- Two upright frames surround a camera, 41 mm apart. Their upper bars are only 2 mm thick and span 146 mm, so they need a tie near the middle.
- Datum: z = 0 is the centreline of the frames' screw holes for this tie, which lies level between them.
- Each frame has one 2.9 mm hole, for an M2.5 screw 8 mm long.
- The upper bars extend from z = -3 to 3.5. The camera's highest button is at z = -8, and the camera slides past below.
- Load: up to 80 N between the frames in a hard landing.
- The cage is tilted by a small motor and flies, so low mass is wanted.
- 60 a year.

A bar 41 mm long, 20 mm wide and 6 mm deep fits within the height of the frames' upper bars and stays 5 mm above the camera. Its broad ends sit flat on the frames and steady them better than a thin rod on one screw.

Solid, it would weigh 13 g. A pocket of 15 x 20 mm, 4.5 mm deep, takes out 3.6 g from the side that faces the camera. It leaves a 1.5 mm floor and 2.5 mm walls, so the outer face stays closed.

The pocket stops 10.5 mm from each end. That keeps solid metal round the M2.5 threads, which are 7 mm deep with the tap drill at 8.5 mm. The screws use 6 mm of them.

It is milled from 6061-T6 from two sides, and its ends are drilled and tapped in a jig.

The part in CadQuery (millimetres):

```python
"""Cage bridge. Joins the frames' top bars; its pocket faces the camera.
It is drawn upside down: z = 0 is its outer face, and the screw holes' centreline lies at z = 3."""

import cadquery as cq

CAGE_GAP = 41
CAGE_THREAD = 7
BRIDGE_WIDTH = 20
BAR_T = 6
BRIDGE_POCKET = (15, 20, 4.5)  # in the side that faces the camera, drawn upward
UP = (True, True, False)


def end_holes(body, places, z):
    """M2.5 threads for the cage frames in both ends of a piece that lies along y; the tap drill goes deeper."""
    for x in places:
        for s in (1, -1):
            end = cq.Workplane("XZ", origin=(x, s * CAGE_GAP / 2, z))
            body = body.cut(end.circle(2.5 / 2).extrude(s * CAGE_THREAD))
            body = body.cut(end.circle(2.05 / 2).extrude(s * (CAGE_THREAD + 1.5)))
    return body


def bridge_pocket():
    return cq.Workplane("XY").box(*BRIDGE_POCKET, centered=UP).edges("|Z").fillet(3)


bridge = (
    cq.Workplane("XY")
    .box(BRIDGE_WIDTH, CAGE_GAP, BAR_T, centered=UP)
    .edges("|Z")
    .fillet(1)
    .cut(bridge_pocket().translate((0, 0, BAR_T - BRIDGE_POCKET[2])))
)
bridge = end_holes(bridge, [0], BAR_T / 2)

result = bridge
```
